A robot's lift motor hangs in a sheet-steel trough, 3 mm thick, that slides on a deck, along slots in its own flanges, to tension a toothed belt. Please design the piece that closes the trough's front end and takes the pull of the tensioning screw.

Heights are from the deck's top. The trough is 86 mm wide outside, and its underside lies 35 mm below the deck's top, in an opening 93 mm wide. The screw is M6, on the centreline, 10 mm above the deck. It passes freely through a fixed lug in front, and turning it must draw the trough forward. Between your rear face, which lies on the trough's end, and the lug there are 12.3 mm. The trough needs 5 mm of forward travel.

Take the pull as 600 N. Dry, indoors; 300 a year.

The screw pulls, so this piece has to be its nut. A flat plate welded across the trough's end does that and also stops the thin sides from spreading.

Thread length and travel settle the thickness between them. S235 of 6.35 mm gives M6 six full turns, where 3 mm sheet would give three. It leaves 6 mm to the lug, enough for the 5 mm of travel with 1 mm over.

Up to the deck's top the plate is as wide as the trough, 86 mm, and goes through the opening with 3.5 mm on each side. Above that it tapers to 24 mm at the top, 20 mm above the deck, with the thread halfway up. The pull acts only 10 mm above the full width, so bending at the deck's top is about 10 MPa. Bending across the trough is greater, as the plate is held at its edges: 600 N midway between sides 83 mm apart gives 600 × 83 / 4 = 12 450 N mm. Over the 49 mm of height that the hole leaves, that averages about 38 MPa, and S235 yields at 235 MPa.

The outline is laser cut and the hole tapped. Zinc plating comes after welding, with the trough.

The part in CadQuery (millimetres):

```python
"""Cradle bar. It closes the front end of the cradle (the trough) and takes the tension screw.

Drawn flat: y is the height above the ground, with the deck's top at 107.94, and z runs forward from the rear face.
"""

import cadquery as cq

FRAME_T = 6.35
DECK_T = 7.94
BRACKET_T = 3.04
DECK_Z = 100
TAB = 24
LIFT_FACE_Z = 76
CRADLE = (41.5, 73, 74)  # half its trough, half its span, its width
TENSION_Z = 118
DECK_TOP = DECK_Z + DECK_T

half, low, top = CRADLE[0] + BRACKET_T / 2, LIFT_FACE_Z - BRACKET_T, TENSION_Z + 10
bar = (
    cq.Workplane("XY")
    .polyline([(-half, low), (half, low), (half, DECK_TOP), (TAB / 2, top), (-TAB / 2, top), (-half, DECK_TOP)])
    .close()
    .moveTo(0, TENSION_Z)
    .circle(6 / 2)  # M6
    .extrude(FRAME_T)
)

result = bar
```
